Two contactors share a steel chassis. Between them stands this support for two seesaws that stop both from closing at once. Heights are from the chassis face.

- Gap between the contactors' walls: 16.6 mm at the chassis, wider above.
- The seesaws are 3 mm thick, with their middle planes 73.4 mm apart. Each turns on a flanged bush 7.92 mm across, whose end stands on the support, 1.7 mm from the seesaw's middle plane.
- Both pivots lie on one line, 57 mm high. An M4 screw through each bush reaches 7 mm into the support.
- The chassis has two holes for M4 screws, 50 mm apart on the same centre line. They come from behind and reach 8 mm in.
- Load: when both contactors are blocked, an estimated 170 N on each pivot, toward the chassis.
- The pivots' height sets the interlock, so it must not shift in service.
- 500 a year, used indoors.

A plain block does this job: 12 × 70 × 64 mm, sawn from 6061-T6 flat bar. The 70 mm follows from the seesaws, 73.4 - 2 × 1.7, so the two end faces carry the bushes directly. The 12 mm leaves 2.3 mm to either contactor at the foot and still backs the whole 7.92 mm bush. At 64 mm high it has 7 mm above the pivots' centres.

Four M4 holes are drilled and tapped in a jig, two in the base and two in the ends. The jig sets the pivots' height from the base, with no fold in between to vary. The threads are 10 mm deep, so neither the 7 mm nor the 8 mm of screw reaches their end, and there is ample grip for aluminium.

The seesaws push toward the chassis, so the block is squeezed onto it and its screws only keep it in place: 340 N / (12 × 70) = 0.4 MPa. Nothing calls for steel, and aluminium drills and taps quickly. The block is tumbled and left bare.

The model, in FreeCAD:

```python
"""Rocker bracket. A block between the contactors, screwed on from behind, with a rocker on each end."""

import FreeCAD as App
import Part
from FreeCAD import Vector

CONTACT_GAP, WIPE = 7, 2
STROKE = CONTACT_GAP + WIPE
CORE_W = 84
CORE_LEG = 27.5
ARMATURE_LEG = 14.5
YOKE = CORE_W / 6
CORE_Z = 2.5
POLE_Z = CORE_Z + YOKE + CORE_LEG
ARMATURE_Z = POLE_Z + STROKE + ARMATURE_LEG + YOKE  # its back, open
ARMATURE_FLOAT = 1.5
BEAM_T = 6
BEAM_END = (16, 12)
CEILING_Z = ARMATURE_Z + ARMATURE_FLOAT + BEAM_T  # the carrier rests here when open
ROCKER_NOSE = 14
ROCKER_RISE = 8
ROCKER_FREE = 5  # both carriers together get so far; with one home, the other has 1 of play
ROCKER_Z = CEILING_Z - BEAM_END[1] - ROCKER_FREE - ROCKER_NOSE / 2 - ROCKER_RISE
TRESTLE_T, TRESTLE_L, TRESTLE_H, TRESTLE_PITCH, TRESTLE_THREAD = 12, 70, 64, 50, 10
TRESTLE_FIXINGS = [(0, s * TRESTLE_PITCH / 2) for s in (-1, 1)]

bracket = Part.makeBox(TRESTLE_T, TRESTLE_L, TRESTLE_H, Vector(-TRESTLE_T / 2, -TRESTLE_L / 2, 0))
for d, depth in ((4, TRESTLE_THREAD), (3.3, TRESTLE_THREAD + 3)):  # tapped M4
    for x, y in TRESTLE_FIXINGS:
        bracket = bracket.cut(Part.makeCylinder(d / 2, depth, Vector(x, y, 0)))
    for s in (-1, 1):
        end = Vector(0, s * TRESTLE_L / 2, ROCKER_Z)
        bracket = bracket.cut(Part.makeCylinder(d / 2, depth, end, Vector(0, -s, 0)))

result = bracket
Part.show(result)
```
